In a small crane hoist, a pivoted arm senses whether the string is tight, and a pin at each end of its swing stops it. The pins stand on a 1.5 mm steel plate, in 3 mm holes whose centres are 7 mm from the arm's centreline when it rests; the arm is 9 mm wide and moves between 2.7 and 4.2 mm above the plate. A pulley on the arm passes over one pin, 5.0 mm above the plate. If the claw snags and the motor stalls, the arm presses on a pin with up to 190 N; otherwise it taps it once or twice per play, every 30 seconds. Yearly need: 6,000, all alike.

The arm's edge is 4.5 mm from its centreline, so a pin centred at 7 mm must be 5 mm across. Its height has to cover the arm at 4.2 mm and stay under the pulley at 5.0 mm; 4.5 mm leaves 0.3 and 0.5 mm.

The pin is turned from ductile C10C bar, nickel-plated, and riveted through the plate by a 3 mm tail headed to 4.4 mm. Nothing can then work loose under the tapping, and no nut is needed behind the plate.

At 190 N the arm pushes 3.45 mm above the plate, a moment of 655 N mm. The pin's face bears on the plate 2.5 mm from its axis, so the tail is pulled with 262 N, or 37 MPa, with 27 MPa of shear.

The model, in FreeCAD:

```python
"""Stop pin, drawn as riveted into its plate. It is turned with a straight tail, 3 mm across and 2.9 mm long, whose end then forms the head."""

import FreeCAD as App
import Part
from FreeCAD import Vector

PLATE = 1.5
EDGE_BREAK = 0.3
STUD_TAIL = 3
STUD_HEAD = (4.4, 0.8)
PIN_D = 5
STOP_PIN_L = 4.5


def lathe_section(points):
    """Half the section of a round piece, as radius and height."""
    corners = [Vector(r, 0, z) for r, z in points]
    return Part.Face(Part.makePolygon(corners + corners[:1]))


def riveted_tail(tail, head):
    """The section of a tail that is riveted into 1.5 mm sheet, whose face is z = 0."""
    return [(0, -PLATE - head[1]), (tail / 2, -PLATE - head[1]), (head[0] / 2, -PLATE - 0.3), (head[0] / 2, -PLATE), (tail / 2, -PLATE), (tail / 2, 0)]


STOP_STUD = (STUD_TAIL, STUD_HEAD, PIN_D, STOP_PIN_L)


def riveted_pin(tail, head, diameter, length):
    r = diameter / 2
    section = lathe_section([*riveted_tail(tail, head), (r, 0), (r, length - EDGE_BREAK), (r - EDGE_BREAK, length), (0, length)])
    return section.revolve(Vector(0, 0, 0), Vector(0, 0, 1), 360)


result = riveted_pin(*STOP_STUD)
Part.show(result)
```
